Behind the brush roller of a robot vacuum, air and grit escape through the gap between the brush guard and the floor. Design the lip that closes it.

Heights are from the floor, distances from the rear face of the guard's mouth.

- Mounting face: upright, 158.3 mm long, from 3.5 to 5.5 mm high, with 1 mm radii at its ends.
- Roller: 40 mm diameter, axis 17.5 mm ahead of the face and 18.5 mm high. The lip must not touch it.
- Two skids, 3 mm wide, stand behind the face, 14 mm to one side of the mouth's middle and 26 mm to the other. Their fronts slope from 0.3 mm behind the face at the guard's underside to 3.3 mm at the floor. They keep the guard at its height.
- The lip is dragged over hard floor and carpet at 0.33 m/s, forwards and backwards.
- Dust, grit, damp floors.
- Yearly need: 300,000.

The lip must reach the floor yet give way to grit and carpet in both directions, so it is a plain strip of EPDM rubber, 1 mm thick. It has one flat outline, so it is cut from sheet on a die.

It is 5.5 mm high. The upper 2 mm are glued to the guard's face; the lower 3.5 mm hang free and just touch the floor, so they add little drag.

Its length is 156.3 mm, 1 mm short of the mouth at each end, which keeps it out of the corner radii. Its own corners are rounded by 0.5 mm.

Thickness also decides the clearance to the roller. The strip's front upper edge lies 16.5 mm behind the roller's axis and 13 mm below it, 21 mm away. The roller's radius is 20 mm, so 1 mm is left; a 2 mm strip would almost touch.

The part in CadQuery (millimetres):

```python
"""Squeegee, drawn flat: x runs along the mouth, whose middle is at x = -6.05; y is the height from the floor; z runs back from the strip's front to the mounting face at z = 1."""

import cadquery as cq

ROLLER_X = (-84.5, 72.5)
FRAME_Z = 5.5

MOUTH = (ROLLER_X[0] - 0.7, ROLLER_X[1] + 0.6)

result = (
    cq.Workplane("XY", origin=(MOUTH[0] + 1, 0, 0))
    .box(MOUTH[1] - MOUTH[0] - 2, FRAME_Z, 1, centered=False)
    .edges("|Z")
    .fillet(0.5)
)
```
